The lift of a robot hangs on a ball screw between two steel mast tubes. One of these parts holds each end of the screw. Datum: the ground plane of the two rail seats, at the middle between them and at this part's mid-height.
- Seats: 32 mm wide, centred 92 mm either side. M6 threads at ±82 and ±102 mm, and at the lower end a Ø6 dowel at ±92 mm.
- Screw axis: upright, 25.5 mm behind the plane. The tubes leave 124 mm between them.
- Bearing unit: Ø40 spigot, four M5 screws on a 50 mm circle at 45°. At the lower end a motor housing comes from the other side, with a Ø40 spigot and four M5 threads on a 76 mm circle at 45°.
- Ahead of the plane: two M6 buffer posts at ±20 mm, 19.5 mm out, and two M6 shelf screws at ±56 mm, 16.5 mm out.
- Room: 27 mm high, and 37 mm ahead of the plane.
- Thrust: 3,900 N at the peak.
- 200 a year, one part for both ends.

The screw must run parallel to the rails, so the bore and the faces on the seats have to agree. I mill the part from a 6061-T6 block and cut both in the same set-up.

It is a bar 220 mm long, 28.5 mm deep and 25 mm high. It lies across both seats, with a tongue 90 mm wide that passes between the tubes and reaches 67.5 mm back. A 10 mm radius joins the two.

One Ø40.02 bore goes right through, so bearing unit and motor housing centre in the same hole. The housing's screws are sunk from above and the bearing's have threads, so the two circles don't get in each other's way.

Half the peak thrust, 1,950 N, bears on each seat, 92 mm from the middle. In the middle the bore leaves 56 mm of the depth, and 56 × 25² / 6 = 5,833 mm³, so bending gives 31 MPa, far below the alloy's yield of about 240 MPa. Four M6 screws clamp it. Two dowel holes fix its height where that is wanted.

The part in FreeCAD (millimetres):

```python
"""Screw bridge. Lies across both rail seats, and reaches between the tubes to the ball screw.
z = 0 is its underside, 12.5 below the datum. The ground plane of the seats is y = 64.5, and the screw lies behind it, towards +y."""

import math
import FreeCAD as App
import Part
from FreeCAD import Vector


def circle_of(diameter, count, start=0):
    """Spots on a bolt circle."""
    turns = [math.radians(start + k * 360 / count) for k in range(count)]
    return [(diameter / 2 * math.cos(t), diameter / 2 * math.sin(t)) for t in turns]


def grid(us, vs):
    return [(u, v) for u in us for v in vs]


def both(size, about=0):
    return (about - size, about + size)


CLEAR = {2.5: 2.9, 3: 3.4, 4: 4.5, 5: 5.5, 6: 6.6, 8: 9, 10: 11}
SINK = {2.5: 5.2, 3: 6.2, 4: 7.8, 5: 9.5, 6: 11, 8: 14.5, 10: 17.5}
LEAD_IN = 0.4  # chamfer on pilots and seats
PIN_PLAY = 0.03
SEAT_PLAY = 0.02  # play of the two spigots in the bore, H7 and g6
MAST_X = 92
MAST_Y = 108
MAST_SECTION = (60, 80)
SEAT_T = 3.5
SEAT_Y = MAST_Y - MAST_SECTION[1] / 2 - SEAT_T
SCREW_Y = 90
SUPPORT_D = 40
SUPPORT_CIRCLE = 50
BRIDGE_T = 25
BRIDGE_FRONT = 36
BRIDGE_HALF = 110
BRIDGE_TONGUE = (45, 132)
BRIDGE_SCREW_X, BRIDGE_PIN, SHELF_SCREWS = both(10, MAST_X), (6, 20), grid(both(56), [48])  # the lower bridge is dowelled; the upper one finds its place with the carriage at the top
LANTERN_CIRCLE = 76
BUFFER_SPOTS = grid(both(20), [45])
UPRIGHT = App.Placement()
ALONG_Y = App.Placement(Vector(0, 0, 0), App.Rotation(Vector(1, 1, 1), -120))  # features drawn in (z, x) that run along y


def drum(diameter, a, b, spots=((0, 0),), on=UPRIGHT):
    """Cylinders from a to b along the placement's z axis."""
    drums = []
    for u, v in spots:
        cylinder = Part.makeCylinder(diameter / 2, abs(b - a))
        cylinder.Placement = on * App.Placement(Vector(u, v, min(a, b)), App.Rotation())
        drums.append(cylinder)
    return drums


def bore(shape, diameter, a, b, spots=((0, 0),), on=UPRIGHT):
    return shape.cut(drum(diameter, a, b, spots, on))


def counterbored(shape, size, mouth, seat, end, spots=((0, 0),), on=UPRIGHT):
    shape = bore(shape, SINK[size], mouth, seat, spots, on)
    return bore(shape, CLEAR[size], seat, end, spots, on)


def seat_bore(shape, diameter, mouth, end, spot=(0, 0)):
    """A bore with a lead-in."""
    start = Vector(spot[0], spot[1], mouth)
    inward = Vector(0, 0, math.copysign(1, end - mouth))
    hole = Part.makeCylinder(diameter / 2, abs(end - mouth), start, inward)
    lead_in = Part.makeCone(diameter / 2 + LEAD_IN, diameter / 2, LEAD_IN, start, inward)
    return shape.cut(hole.fuse(lead_in))


def about_screw(diameter, count, start=0):
    return [(x, y + SCREW_Y) for x, y in circle_of(diameter, count, start)]


def bridge_screws():
    return grid([BRIDGE_T / 2], [side * x for side in (-1, 1) for x in BRIDGE_SCREW_X])


half, (tongue, back) = BRIDGE_HALF, BRIDGE_TONGUE
corners = [(half, BRIDGE_FRONT), (half, SEAT_Y), (tongue, SEAT_Y), (tongue, back)]
corners += [(-x, y) for x, y in corners[::-1]]
points = [Vector(x, y, 0) for x, y in corners]
bridge = Part.Face(Part.makePolygon(points + points[:1])).extrude(Vector(0, 0, BRIDGE_T))

# upright edges at the root and the end of the tongue
tongue_edges = [
    e for e in bridge.Edges
    if abs(abs(e.CenterOfMass.x) - tongue) < 1e-4 and abs(e.CenterOfMass.z - BRIDGE_T / 2) < 1e-4
]
bridge = bridge.makeFillet(10, tongue_edges)

for mouth in (0, BRIDGE_T):
    bridge = seat_bore(bridge, SUPPORT_D + SEAT_PLAY, mouth, BRIDGE_T / 2, (0, SCREW_Y))
bridge = bore(bridge, 5, 0, BRIDGE_T, about_screw(SUPPORT_CIRCLE, 4, 45))
bridge = counterbored(bridge, 5, BRIDGE_T, BRIDGE_T - 9, 0, about_screw(LANTERN_CIRCLE, 4, 45))
bridge = bore(bridge, 6, 0, BRIDGE_T, BUFFER_SPOTS + SHELF_SCREWS)
bridge = counterbored(bridge, 6, BRIDGE_FRONT, BRIDGE_FRONT + 6.5, SEAT_Y, bridge_screws(), ALONG_Y)
bridge = bore(bridge, BRIDGE_PIN[0] + PIN_PLAY, BRIDGE_FRONT, SEAT_Y, grid([BRIDGE_T / 2], both(MAST_X)), ALONG_Y)

result = bridge
Part.show(result)
```
